- It tells a robot's wrist which side of home it stands on, by darkening a slot sensor. The flag stands still; the sensor turns with the wrist, 100 degrees each way.
- Datum: the wrist's vertical axis at the top of a fixed shelf; x outward, z up.
- Shelf: 12 mm thick, 64 wide, ending at x 30. M3 threads in that end at y -14 and -1, z -6.
- Sensor: a fork, open at the top, at a radius of 43 and on the x axis when the wrist is at 0. Its slot is 5 wide, from z -29 to z -19.
- It must be dark from a home edge near 16 degrees to beyond one end of the swing, and clear elsewhere.
- No load; water-based mist. 100 a year.

Because the blade spans a sector and not just a point, the sensor always knows the way home: if it is dark, turn back; if clear, turn on. Together with the 8 mm stem that joins it to the leg, it darkens the slot from about 16 to 106 degrees, past the 100 degree end of the swing.

The flag is one piece of 1 mm 304, laser cut, bent twice and rolled to the 43 mm radius. In the 5 mm slot that leaves about 2 mm on each side of the rolled blade. The stem is flat, so its home edge stands further out, 1.1 mm from the slot's outer wall.

- The foot is screwed to the shelf's end, and a leg takes the sheet outward to the sensor's circle.
- Foot and leg stop at z -11, so the fork passes 8 mm below them.
- The blade hangs from z -13 to -26. It passes 1 mm under the shelf's corner, dips 7 mm into the slot and stays 3 mm off its floor.

Stainless steel needs no coating in the mist.

The part in build123d (millimetres):

```python
"""Wrist flag."""

import math
from typing import NamedTuple
from build123d import *

CLEARANCE = {3: 3.4, 4: 4.5, 5: 5.5, 6: 6.6, 8: 9}
SMALL_DOWEL = 4
DOWEL_PLAY = 0.03
THIN = 1
PILOT_DEPTH = 2.5
WRIST_OUT = 35
SHELF_LENGTH = 65
SHELF = 12
SHELF_THROAT = 27
SHELF_SCREWS, SHELF_DOWELS, SHELF_ROW = (-17, 0, 17), (-8.5, 8.5), 6.5
GEAR_PILOT = 50
GEAR_CIRCLE = 70
WRIST_SENSOR_AT = 43
WRIST_FLAG_FOOT, WRIST_FLAG_LEG, WRIST_FLAG_DROP = (-20, 8), 11, 26
WRIST_FLAG_SCREWS, WRIST_FLAG_STEM, WRIST_BLADE = (-14, -1), 8, 13
WRIST_SECTOR = (28, 106)  # the rolled blade, in degrees: it ends past the swing, and the flat stem before it takes the dark back to the home edge at 16
PX = (1, 0, 0)
PZ = (0, 0, 1)
NX = (-1, 0, 0)
NZ = (0, 0, -1)


class Holes(NamedTuple):
    """Like holes in one face. kind: drilled, tapped, counterbored, countersunk (size: the screw's), reamed, bored or slotted."""
    name: str
    kind: str
    size: float
    points: list
    normal: tuple
    depth: float
    blind: bool = False
    sink: float = 0
    reach: float = 0  # of the drill in a blind hole that ends in its point
    along: tuple = PX  # the long way of a slot


def on(point, normal):
    return Location(Plane(point, z_dir=normal))


def square(a, b):
    return [(i * a / 2, j * b / 2) for i, j in ((-1, -1), (1, -1), (1, 1), (-1, 1))]


def outline(corners):
    """A sketch through corners (x, y, radius)."""
    if sum(a[0] * b[1] - b[0] * a[1] for a, b in zip(corners, corners[1:] + corners[:1])) < 0:
        corners = corners[::-1]
    with BuildSketch() as face:
        Polygon(*[c[:2] for c in corners], align=None)
        for radius in sorted({c[2] for c in corners} - {0}):
            spots = [c[:2] for c in corners if c[2] == radius]
            fillet([v for v in face.vertices() if any(math.dist((v.X, v.Y), p) < 1e-4 for p in spots)], radius)
    return face.sketch


def bend_radii(line, thickness, radius):
    """The inside radius at each point of a line: one thickness, unless one is given for all bends, or one for each."""
    return [0, *radius, 0] if isinstance(radius, tuple) else [radius or thickness] * len(line)


def folded(line, thickness, radii=None):
    """The section of a bent sheet about its middle line."""
    points = [Vector(p) for p in line]
    ways = [(b - a).normalized() for a, b in zip(points, points[1:])]
    left, right = [], []
    for point, before, after, radius in zip(points, ways[:1] + ways, ways + ways[-1:], bend_radii(line, thickness, radii)):
        across = Vector(PZ).cross(before + after) * (thickness / 2 / (1 + before.dot(after)))
        turn = before.cross(after).Z
        for side, corners in ((1, left), (-1, right)):
            corner = point + across * side
            corners.append((corner.X, corner.Y, 0 if abs(turn) < 1e-9 else radius if turn * side > 0 else radius + thickness))
    return outline(right + left[::-1])


def dowel_pair(name, size, points, normal, depth, blind=False):
    """Takes two dowels: one in a reamed hole, the other in a slot that points at it."""
    along = tuple((Vector(points[1]) - Vector(points[0])).normalized())
    return (Holes(name, "reamed", size, points[:1], normal, depth, blind),
            Holes(f"{name} slot", "slotted", size + DOWEL_PLAY, points[1:], normal, depth, blind, along=along))


def hole_table(*sets):
    return {holes.name: holes for holes in sets if holes.points}


GEAR_BOLTS = square(GEAR_CIRCLE / math.sqrt(2), GEAR_CIRCLE / math.sqrt(2))
SHELF_END = SHELF_LENGTH - WRIST_OUT
SHELF_HOLES = hole_table(
    Holes("pilot", "bored", GEAR_PILOT, [(0, 0, 0)], PZ, PILOT_DEPTH, blind=True),  # size 60 gearbox
    Holes("throat", "bored", SHELF_THROAT, [(0, 0, -PILOT_DEPTH)], PZ, SHELF - PILOT_DEPTH),
    Holes("gearbox", "drilled", CLEARANCE[5], [(x, y, -SHELF) for x, y in GEAR_BOLTS], NZ, SHELF),
    Holes("end plate", "tapped", 6, [(-WRIST_OUT, y, -SHELF_ROW) for y in SHELF_SCREWS], NX, 15.5, blind=True),
    *dowel_pair("dowel", SMALL_DOWEL, [(-WRIST_OUT, y, -SHELF_ROW) for y in SHELF_DOWELS], NX, 7, blind=True),
    Holes("flag", "tapped", 3, [(SHELF_END, y, -SHELF / 2) for y in WRIST_FLAG_SCREWS], PX, 6, blind=True))


def blade_tangent(angle):
    """On the sensor's circle, with x along it."""
    return Rot(0, 0, angle) * Pos(WRIST_SENSOR_AT, 0) * Rot(0, 0, 90)


def wrist_flag_line():
    """Seen from above: a foot on the shelf's end, a leg outward, and the blade, which is rolled about the wrist's axis."""
    (first, last), (front, leg), foot = WRIST_SECTOR, WRIST_FLAG_FOOT, SHELF_END + THIN / 2
    along = lambda angle, x: tuple((blade_tangent(angle) * Pos(x, 0)).position)[:2]
    lead = (along(first, 0)[1] - leg) / math.cos(math.radians(first))
    return [(foot, front), (foot, leg), along(first, -lead), along(first, WRIST_SENSOR_AT * math.tan(math.radians(last - first) / 2)), along(last, THIN)]


WRIST_FLAG_RADII = (THIN, THIN, WRIST_SENSOR_AT - THIN / 2)

reach, stem = 3 * WRIST_SENSOR_AT, blade_tangent(WRIST_SECTOR[0]) * Pos(-THIN, 0, 0)
with BuildPart() as flag:
    with BuildSketch():
        add(folded(wrist_flag_line(), THIN, WRIST_FLAG_RADII))
    extrude(amount=-WRIST_FLAG_DROP)
    with Locations(stem * Pos(-WRIST_FLAG_STEM, 0, -WRIST_FLAG_LEG), Pos(0, WRIST_FLAG_FOOT[1] + THIN, -WRIST_FLAG_LEG) * Rot(0, 0, 90)):  # the sensor passes under foot and leg
        Box(reach, reach, WRIST_FLAG_DROP, align=(Align.MAX, Align.CENTER, Align.MAX), mode=Mode.SUBTRACT)
    with Locations(stem * Pos(0, 0, WRIST_BLADE - WRIST_FLAG_DROP)):  # the blade passes under the shelf
        Box(reach, reach, WRIST_FLAG_DROP, align=(Align.MIN, Align.CENTER, Align.MIN), mode=Mode.SUBTRACT)
    with Locations(*[on(p, PX) for p in SHELF_HOLES["flag"].points]):
        Hole(CLEARANCE[3] / 2, THIN)

result = flag.part
```
